Between a servo motor's rear bracket and its encoder board stands a part that places the board, and a moulded ring with two infrared emitters, true to the shaft. From the bracket's seat face, it finds a 40 mm bore 7 mm deep, two M3 threads on a 57 mm circle at 150 and 330 degrees, a round seat 67 mm across, sunk 0.5 mm into the floor of a 75 mm square room that a cover narrows to 69 mm round from 8 mm up, and the turning shaft, 16 mm thick; the board's underside must lie 18 mm up, with 2.7 mm screw holes at 60, 180 and 300 degrees and 2.55 mm locating holes at 0 and 210, all on the same circle. The moulded ring, 48 mm outside and 24.3 inside, lies 3 mm up and has a 3 mm peg, 2 mm long, at radius 17 and 0 degrees, while the emitters' leads run out beneath it at 90 and 270 degrees to radius 28; 20,000 a year.

Five posts on a disc make a natural die casting, here in A380. Seat, pilot and bore are then turned in one chucking, and the posts are milled to one height.

The base is 66 mm across and 3 mm thick. Its pilot, 39.96 mm across and 4 deep, centres it in the bracket, and the 17 mm bore clears the shaft by 0.5 mm.

Three posts are tapped M2.5. Screws alone would let the board shift by the 0.2 mm of play in its holes, so the two other posts hold pressed 2.5 mm dowels, which leave 0.05 mm. Their uneven angles let the board go on one way only. The reamed holes are 7 mm deep for 5 mm of pin.

A boss 24 mm across and 1.5 high centres the moulded ring, and a 3.2 mm hole takes its peg. Two gutters, 6 mm wide and 1.6 deep, lead the emitters' wires out under the ring.

The model, in FreeCAD:

```python
"""Encoder carrier."""

import math
import FreeCAD as App
import Part
from FreeCAD import Vector

BRACKET_END = 124
BOARD_AT = 142
STOCK = 0.5  # on faces that are machined
CORE_DRAFT = 2
ROOT_R = 0.8  # in inside corners
LEAD_IN = 0.5
SLIP = 0.04  # play of a small spigot in its register
THREADS = {2.5: (0.45, 2.05, 2.9), 3: (0.5, 2.5, 3.4), 4: (0.7, 3.3, 4.5), 5: (0.8, 4.2, 5.5),
           8: (1.25, 6.8, 9), 10: (1.5, 8.5, 11), 12: (1.75, 10.2, 13.5)}
TAIL_D = 16
CARRIER_D = 66
CARRIER_T = 3
CARRIER_PILOT = (40, 4)
CARRIER_BOSS = (24, 1.5)
CARRIER_BORE = TAIL_D + 1
POST_PCD = 57
POST_D = 6
POST_H = BOARD_AT - BRACKET_END
POST_ANGLE = 60
CARRIER_SCREW_ANGLE = 150
DOWEL_ANGLES = (0, 210)  # two more posts, whose pins locate the board; it goes on one way only
DOWEL = (2.5, 8, 5)  # diameter, length, pressed in
DOWEL_GRIP = 0.02
TRACK_R = 17.5  # the code track, as the read heads want it
HEAD_ANGLES = (0, 180)  # from -y: two opposite heads, whose mean is free of the disc's run-out and the shaft's side play
GUTTER = (4.5, 1.6)  # for the emitter's leads: width, to which the casting adds 1.5, and depth
PEG = (17, 3, 2)  # clocks the dust ring: radius, diameter, length
EMITTER_PADS = (3.6, -28)  # pitch, y

UP, DOWN = Vector(0, 0, 1), Vector(0, 0, -1)


def polar(radius, angle):
    return radius * math.cos(math.radians(angle)), radius * math.sin(math.radians(angle))


def circle_of(diameter, count, start):
    return [polar(diameter / 2, start + k * 360 / count) for k in range(count)]


def outline(corners):
    """A closed wire through corners (x, y) or (x, y, radius)."""
    points = [Vector(c[0], c[1], 0) for c in corners]
    bends = []
    for k, corner in enumerate(corners):
        p = points[k]
        if len(corner) == 3:
            radius = corner[2]
            u = (points[k - 1] - p).normalize()
            v = (points[(k + 1) % len(points)] - p).normalize()
            half = u.getAngle(v) / 2
            setback = radius / math.tan(half)
            middle = p + (u + v).normalize() * (radius / math.sin(half) - radius)
            bends.append((p + u * setback, middle, p + v * setback))
        else:
            bends.append((p,))
    edges = []
    for k, bend in enumerate(bends):
        edges.append(Part.LineSegment(bends[k - 1][-1], bend[0]).toShape())
        if len(bend) == 3:
            edges.append(Part.Arc(*bend).toShape())
    return Part.Wire(edges)


def half_section(corners):
    """What is revolved about z, through corners (diameter, z) or (diameter, z, radius)."""
    wire = outline([(c[0] / 2, *c[1:]) for c in corners])
    return Part.Face(wire.rotated(Vector(0, 0, 0), Vector(1, 0, 0), 90))


def turned(corners):
    return half_section(corners).revolve(Vector(0, 0, 0), UP, 360)


def beyond(profile, z):
    """The half section between a faced outline and the plane at z, revolved."""
    return turned([(profile[0][0], z), *profile, (profile[-1][0], z)])


def drill_depth(size, thread):
    """To the drill's shoulder, three pitches under a blind thread."""
    return thread + 3 * THREADS[size][0]


def tapped_hole(size, thread):
    """A blind tapped hole that runs down from z = 0."""
    core, deep = THREADS[size][1], drill_depth(size, thread)
    point = core / 2 / math.tan(math.radians(70))
    return turned([(0, 0), (size, 0), (size, -thread), (core, -thread), (core, -deep), (0, -deep - point)])


BLIND = {"retainer": 8, "cover": 7, "power": 8, "earth": 7.5, "tie": 7.5, "signal": 6, "post": 6}  # thread lengths
CARRIER_SCREWS = circle_of(POST_PCD, 2, CARRIER_SCREW_ANGLE)
POSTS = circle_of(POST_PCD, 3, POST_ANGLE)
DOWELS = [polar(POST_PCD / 2, angle) for angle in DOWEL_ANGLES]
DOWEL_HOLE = (DOWEL[0] - DOWEL_GRIP, DOWEL[2] + 2)  # reamed: diameter, depth
CARRIER_FOOT = [(CARRIER_PILOT[0] - 9, -CARRIER_PILOT[1]), (CARRIER_PILOT[0] - SLIP - 2 * LEAD_IN, -CARRIER_PILOT[1]),
                (CARRIER_PILOT[0] - SLIP, LEAD_IN - CARRIER_PILOT[1]), (CARRIER_PILOT[0] - SLIP, 0), (CARRIER_D + 1, 0)]


def gutter_outline(inset, z):
    x = (GUTTER[0] + 1.5) / 2 - inset
    middle = (EMITTER_PADS[1] - TRACK_R) / 2
    y = (GUTTER[0] - EMITTER_PADS[1] - TRACK_R) / 2 - inset
    r = 2 - inset
    wire = outline([(-x, middle - y, r), (x, middle - y, r), (x, middle + y, r), (-x, middle + y, r)])
    return wire.translated(Vector(0, 0, z))


def carrier_casting():
    """As it leaves the die, which parts at the stock on its seat."""
    face, foot, top = -STOCK, -CARRIER_PILOT[1] - STOCK, CARRIER_T + CARRIER_BOSS[1]
    pilot, bore = CARRIER_PILOT[0], CARRIER_BORE - 2 * STOCK
    casting = turned([(bore - 0.6, face), (pilot - 8, face, 1), (pilot - 7, foot), (pilot + 2 * STOCK, foot), (pilot + 3 * STOCK, face, ROOT_R), (CARRIER_D, face),
                      (CARRIER_D - 0.4, CARRIER_T), (CARRIER_BOSS[0], CARRIER_T, 0.5), (CARRIER_BOSS[0] - 0.3, top), (bore, top)])

    post_r, height = POST_D / 2 + 0.5, POST_H + STOCK - CARRIER_T
    post_top_r = post_r - height * math.tan(math.radians(CORE_DRAFT))
    casting = casting.multiFuse([Part.makeCone(post_r, post_top_r, height, Vector(x, y, CARRIER_T))
                                 for x, y in POSTS + DOWELS]).removeSplitter()
    roots = [e for e in casting.Edges
             if isinstance(e.Curve, Part.Circle) and abs(e.Curve.Radius - post_r) < 1e-4
             and abs(e.Curve.Center.z - CARRIER_T) < 1e-4]
    casting = casting.makeFillet(0.5, roots)

    gutter = Part.makeLoft([gutter_outline(0, CARRIER_T),
                            gutter_outline(GUTTER[1] * math.tan(math.radians(10)), CARRIER_T - GUTTER[1])], True, True)
    for angle in HEAD_ANGLES:
        casting = casting.cut(gutter.rotated(Vector(0, 0, 0), UP, angle))
    return casting


carrier = carrier_casting()
carrier = carrier.cut(beyond(CARRIER_FOOT, -CARRIER_PILOT[1] - 1))
carrier = carrier.cut(Part.makeCylinder(CARRIER_D, 10, Vector(0, 0, POST_H)))
carrier = carrier.cut(Part.makeCylinder(CARRIER_BORE / 2, 20, Vector(0, 0, -10)))
for x, y in CARRIER_SCREWS:
    carrier = carrier.cut(Part.makeCylinder(THREADS[3][2] / 2, 20, Vector(x, y, -10)))
carrier = carrier.cut(Part.makeCylinder((PEG[1] + 0.2) / 2, PEG[2] + 0.5, Vector(PEG[0], 0, CARRIER_T), DOWN))
for x, y in POSTS:
    carrier = carrier.cut(tapped_hole(2.5, BLIND["post"]).translated(Vector(x, y, POST_H)))
for x, y in DOWELS:
    at, sink_r = Vector(x, y, POST_H), DOWEL[0] / 2 + 0.3
    carrier = carrier.cut(Part.makeCylinder(DOWEL_HOLE[0] / 2, DOWEL_HOLE[1], at, DOWN))
    carrier = carrier.cut(Part.makeCone(sink_r, 0, sink_r, at, DOWN))

result = carrier
Part.show(result)
```
